Sixteen identical posts space the plates of each drone. Four of them are also the pivots of its folding arms, and those set the load.
- Plates: 2 mm thick, 26 mm apart face to face, with reamed 4.5 mm holes for the post's ends.
- An M3 screw enters from each side and must clamp the plate firmly. The longest reaches 9 mm in from the plate's outer face.
- On a pivot, an arm block with a 7 mm bore, 24.4 mm high, turns by hand through up to 90°. Play must be small.
- The arm's lift puts a moment of 9.7 N m on the pivot, which the plates resist as 350 N sideways at each end.
- The screws must not carry that side load.
- Yearly need: 3,200.

The side load must bypass the screws, so each end has a spigot that fits the plate's reamed hole. The spigot is 4.45 mm across with an M3 thread inside, which leaves 8.5 mm² of metal: 350 N gives 41 MPa in shear. I choose 7075-T6 for that thin ring.

The spigots are 1.8 mm long, shorter than the plate is thick. The screw head therefore pulls the plate against the post's shoulder and never bottoms on the spigot.

The body is 6.95 mm in diameter and 26 mm between shoulders, so the arm block turns with 0.05 mm of play. Making all sixteen to the pivot's size keeps one part in the bin.

It is turned from bar, drilled 2.5 mm right through and tapped 10.5 mm from each end. Chamfers of 0.3 mm lead the spigots into the plates and the body into the arm's bore.

The model, in FreeCAD:

```python
"""Post. Spacer between two plates, with a spigot at each end. Four are the arms' pivots, four their stops, four tie the front legs to both centre plates, and four carry the damper shelves."""

import FreeCAD as App
import Part
from FreeCAD import Vector

DECK_GAP = 26
POST_D, POST_PLAY, POST_THREAD, POST_CHAMFER = 7, 0.05, 10.5, 0.3
SPIGOT_D, SPIGOT_L = 4.5, 1.8  # a post's ends stand in reamed holes, which take the thrust's moment as shear

post = Part.makeCylinder((POST_D - POST_PLAY) / 2, DECK_GAP)
spigots = Part.makeCylinder((SPIGOT_D - POST_PLAY) / 2, DECK_GAP + 2 * SPIGOT_L, Vector(0, 0, -SPIGOT_L))
post = post.fuse(spigots).removeSplitter()
rims = [e for e in post.Edges if isinstance(e.Curve, Part.Circle)
        and (e.Curve.Radius > SPIGOT_D / 2 or not -1 < e.CenterOfMass.z < DECK_GAP + 1)]
post = post.makeChamfer(POST_CHAMFER, rims)
for z in (-SPIGOT_L, DECK_GAP + SPIGOT_L - POST_THREAD):
    post = post.cut(Part.makeCylinder(1.5, POST_THREAD, Vector(0, 0, z)))
post = post.cut(Part.makeCylinder(1.25, DECK_GAP))

result = post
Part.show(result)
```
